Background: the tail fin of a robot fish is carried by a piece that straddles the last servo. Datum: that servo's shaft, x aft, z up.

- Servo horn: 10 mm hub, z 15.8 to 20.3, pointing aft. Its arm is 6 mm wide, reaches 18 mm and is tapped at x 15. Below it the servo's neck is 13.6 mm across.
- Lower pivot: a pin with a 5.5 mm head, bearing at z −26.5, and an M4 nut 7 mm across flats, z −23.8 to −20.6. The bush's flange ends at z −20.2.
- The servo's housing sweeps a radius of 30.1 mm between those levels. Ahead of the shaft, the link leaves a radius of 11.7 mm free.
- Fin: 4 mm thick, root at x 35, three M3 holes at x 39, z −8.5, 0 and 8.5.
- Slides on from behind, servo already fitted.
- ±45° of swing; knock of 3.5 N m plus 44 N sideways at the horn. Wet. 60 a year.

To slide on from behind, the piece is a fork open to the front: two 8 mm arms and a web. I print it in PA12 on its side, so that layers run along arms and web, then ream the pivot.

A channel under the upper arm takes the horn with 0.1 mm of play each side. Its flanks carry the torque, and screws only keep the horn in. The lower arm has pockets for pin head and nut. Both arms end in a 10.5 mm radius, 1.2 mm clear of the link. The web starts at x = 32.5, 2.4 mm outside the housing's sweep.

The fin sits in a 4.2 mm slot between two 3.9 mm cheeks, with recesses for screw heads and nuts. Of three 2.5 mm cross holes, one at x = 23.5 leaves the upper arm 12 x 5.5 mm: (3,500 + 44 × 23.5)/132 = 34 MPa in a knock. Printed nylon breaks near 45 MPa.

The part in FreeCAD (millimetres):

```python
"""Yoke. Both arms and the web in one piece, which slides over the rear servo from behind."""

import math

import FreeCAD as App
import Part
from FreeCAD import Vector

GAP = 0.3                      # play round printed seats
M3_CLEAR, M3_POCKET, M3_HEAD_SEAT = 3.4, 5.7, 6.4
ARM_TOP, ARM_BOTTOM, ARM_T, PADDLE_R = 22.5, -28.5, 8, 10.5
NECK_D = 13.6
HORN_D, HORN_Z, HORN_ARM, HORN_SCREW_X, HORN_PLAY = 10, (15.8, 20.3), (18, 6, 2.5), 15, 0.1      # stock arm: reach, width, thickness
HORN_CLEAR, HORN_SINK_D = 2.7, 5.7
PIN_HEAD_D = 5.5
PIN_SINK = 2
PIN_HOLE = 4.1
PIN_NUT_AF = 7
PIN_NUT_Z = -23.8
YOKE_W, YOKE_WEB, YOKE_STEP, STEP_W = 12, (32.5, 45), 18.5, 17.5
CROSS_HOLES, CROSS_HOLE_D = [(14.5, ARM_TOP - ARM_T / 2), (23.5, ARM_TOP - ARM_T / 2), (13.5, ARM_BOTTOM + ARM_T / 2)], 2.5
FIN_T, FIN_ROOT, FIN_SCREW_X, FIN_SCREW_PITCH = 4, 35, 39, 8.5
FIN_HEAD_SINK, FIN_NUT_SINK, FIN_PLAY = 0.8, 1.5, 0.1

UP = Vector(0, 0, 1)
DOWN = Vector(0, 0, -1)
LEFT = Vector(0, -1, 0)
RIGHT = Vector(0, 1, 0)
FRONT = Vector(-1, 0, 0)


def block(x0, x1, y0, y1, z0, z1):
    return Part.makeBox(x1 - x0, y1 - y0, z1 - z0, Vector(x0, y0, z0))


def rod(start, way, d, length):
    return Part.makeCylinder(d / 2, length, start, way)


def lead_in(mouth, way, d, size=0.4):
    """A 45 degree chamfer at the mouth of a bore that runs along way."""
    return Part.makeCone(d / 2 + size, d / 2 - 0.2, size + 0.2, mouth, way)


def hexagon(start, way, af, length):
    """A hexagonal prism along way, with a corner towards +x."""
    along = Vector(1, 0, 0)
    across = way.cross(along)
    r = af / 2 / math.cos(math.radians(30))
    points = []
    for k in range(6):
        a = math.radians(60 * k)
        points.append(start + along * (r * math.cos(a)) + across * (r * math.sin(a)))
    return Part.Face(Part.makePolygon(points + points[:1])).extrude(way * length)


def outline(z, points, height):
    """A prism that stands on the level z."""
    corners = [Vector(x, y, z) for x, y in points]
    return Part.Face(Part.makePolygon(corners + corners[:1])).extrude(UP * height)


def face(curves):
    return Part.Face(Part.Wire([c.toShape() for c in curves]))


def corner(point, before, after, radius):
    """The arc that rounds a right-angled corner; before and after point to its neighbours."""
    middle = point + (before + after) * (radius * (1 - math.sqrt(0.5)))
    return Part.Arc(point + before * radius, middle, point + after * radius)


def channel(reach, width, z, height):
    """A slot with a round end at x = reach, open to the front."""
    r = width / 2
    x0, x1 = -2 * PADDLE_R, reach - r
    a, b = Vector(x0, -r, z), Vector(x1, -r, z)
    c, d = Vector(x1, r, z), Vector(x0, r, z)
    profile = face([
        Part.LineSegment(a, b),
        Part.Arc(b, Vector(reach, 0, z), c),
        Part.LineSegment(c, d),
        Part.LineSegment(d, a),
    ])
    return profile.extrude(UP * height)


def horn_seat():
    """The channel under an upper arm, into which servo and horn slide from the front. Its flanks take the horn's torque"""
    under = ARM_TOP - ARM_T
    tools = []
    for reach, width, top in ((NECK_D / 2 + GAP, NECK_D + 2 * GAP, HORN_Z[0]), (HORN_D / 2 + HORN_PLAY, HORN_D + 2 * HORN_PLAY, HORN_Z[1]),
                              (HORN_ARM[0] + HORN_PLAY, HORN_ARM[1] + 2 * HORN_PLAY, HORN_Z[1])):
        tools.append(channel(reach, width, under, top - under))
    flare = HORN_D / 2 + 2.5
    tools.append(outline(under, [(-PADDLE_R, flare), (-PADDLE_R, -flare), (flare - PADDLE_R, 0)], HORN_Z[1] - under))
    screw = Vector(HORN_SCREW_X, 0, ARM_TOP)
    tools.append(rod(screw, DOWN, HORN_CLEAR, ARM_T / 2))
    tools.append(Part.makeCone(HORN_SINK_D / 2, 0, HORN_SINK_D / 2, screw, DOWN))
    return tools


def idler_seat():
    """A lower arm's seat for the idler pin, which clamps the arm between its head and a captive M4 nut."""
    mouth = Vector(0, 0, ARM_BOTTOM)
    return [
        rod(mouth, UP, PIN_HOLE, ARM_T),
        rod(mouth, UP, PIN_HEAD_D + 0.5, PIN_SINK),
        lead_in(mouth, UP, PIN_HEAD_D + 0.5, 0.3),
        hexagon(Vector(0, 0, PIN_NUT_Z), UP, PIN_NUT_AF + 0.2, ARM_BOTTOM + ARM_T - PIN_NUT_Z),
    ]


def paddle(z, step, step_w):
    """The round, wider end of an arm."""
    # the flanks are arcs that leave the round end along x
    dip = PADDLE_R - step_w / 2
    r = (step ** 2 + dip ** 2) / (2 * dip)
    a = math.atan2(dip, step)
    mid_x, mid_y = r * math.sin(a), PADDLE_R - r * (1 - math.cos(a))
    right, left = Vector(0, PADDLE_R, z), Vector(0, -PADDLE_R, z)
    step_right, step_left = Vector(step, step_w / 2, z), Vector(step, -step_w / 2, z)
    return face([
        Part.Arc(left, Vector(mid_x, -mid_y, z), step_left),
        Part.LineSegment(step_left, step_right),
        Part.Arc(step_right, Vector(mid_x, mid_y, z), right),
        Part.Arc(right, Vector(-PADDLE_R, 0, z), left),
    ])


def fork_profile(width, front, web, lower_fillet):
    """Two arms and the web between them, seen from the side."""
    y = width / 2
    top, under_top = Vector(front, y, ARM_TOP), Vector(front, y, ARM_TOP - ARM_T)
    bottom, over_bottom = Vector(front, y, ARM_BOTTOM), Vector(front, y, ARM_BOTTOM + ARM_T)
    back_top = corner(Vector(web[1], y, ARM_TOP), FRONT, DOWN, 4.5)
    back_bottom = corner(Vector(web[1], y, ARM_BOTTOM), UP, FRONT, 4.5)
    inner_bottom = corner(Vector(web[0], y, ARM_BOTTOM + ARM_T), FRONT, UP, lower_fillet)
    inner_top = corner(Vector(web[0], y, ARM_TOP - ARM_T), DOWN, FRONT, 3.5)
    return face([
        Part.LineSegment(top, back_top.StartPoint),
        back_top,
        Part.LineSegment(back_top.EndPoint, back_bottom.StartPoint),
        back_bottom,
        Part.LineSegment(back_bottom.EndPoint, bottom),
        Part.LineSegment(bottom, over_bottom),
        Part.LineSegment(over_bottom, inner_bottom.StartPoint),
        inner_bottom,
        Part.LineSegment(inner_bottom.EndPoint, inner_top.StartPoint),
        inner_top,
        Part.LineSegment(inner_top.EndPoint, under_top),
        Part.LineSegment(under_top, top),
    ])


def fin_screws():
    return [(FIN_SCREW_X, k * FIN_SCREW_PITCH) for k in (-1, 0, 1)]


yoke = fork_profile(YOKE_W, YOKE_STEP - 1, YOKE_WEB, 2.5).extrude(LEFT * YOKE_W)
rims = [e for e in yoke.Edges
        if abs(e.CenterOfMass.y) > YOKE_W / 2 - 1e-3 and e.CenterOfMass.x > YOKE_STEP]
yoke = yoke.makeFillet(0.6, rims)
paddles = [paddle(z, YOKE_STEP, STEP_W).extrude(UP * ARM_T) for z in (ARM_BOTTOM, ARM_TOP - ARM_T)]
yoke = yoke.multiFuse(paddles).removeSplitter()
top_arcs = [e for e in yoke.Edges
            if e.CenterOfMass.z > ARM_TOP - 1e-3 and isinstance(e.Curve, Part.Circle)]
yoke = yoke.makeFillet(0.6, top_arcs)

cuts = []
for x, z in CROSS_HOLES:
    core = HORN_ARM[1] / 2 + 1.5 if z > 0 and x < HORN_ARM[0] else 0      # the hole beside the horn stops short of its channel
    for way in (LEFT, RIGHT):
        cuts.append(rod(Vector(x, way.y * core, z), way, CROSS_HOLE_D, PADDLE_R))
cuts += horn_seat()
cuts.append(rod(Vector(0, 0, ARM_TOP), DOWN, HORN_CLEAR, ARM_T))
cuts += idler_seat()
cuts.append(block(FIN_ROOT - 0.2, YOKE_WEB[1], -FIN_T / 2 - FIN_PLAY, FIN_T / 2 + FIN_PLAY, ARM_BOTTOM, ARM_TOP))
flare = FIN_T / 2 + 0.6
cuts.append(outline(ARM_BOTTOM, [(YOKE_WEB[1], flare), (YOKE_WEB[1] - flare, 0), (YOKE_WEB[1], -flare)], ARM_TOP - ARM_BOTTOM))
for x, z in fin_screws():
    cuts.append(rod(Vector(x, YOKE_W / 2, z), LEFT, M3_CLEAR, YOKE_W))
    cuts.append(rod(Vector(x, -YOKE_W / 2, z), RIGHT, M3_HEAD_SEAT, FIN_HEAD_SINK))
    cuts.append(hexagon(Vector(x, YOKE_W / 2, z), LEFT, M3_POCKET, FIN_NUT_SINK))
for tool in cuts:
    yoke = yoke.cut(tool)

result = yoke
Part.show(result)
```
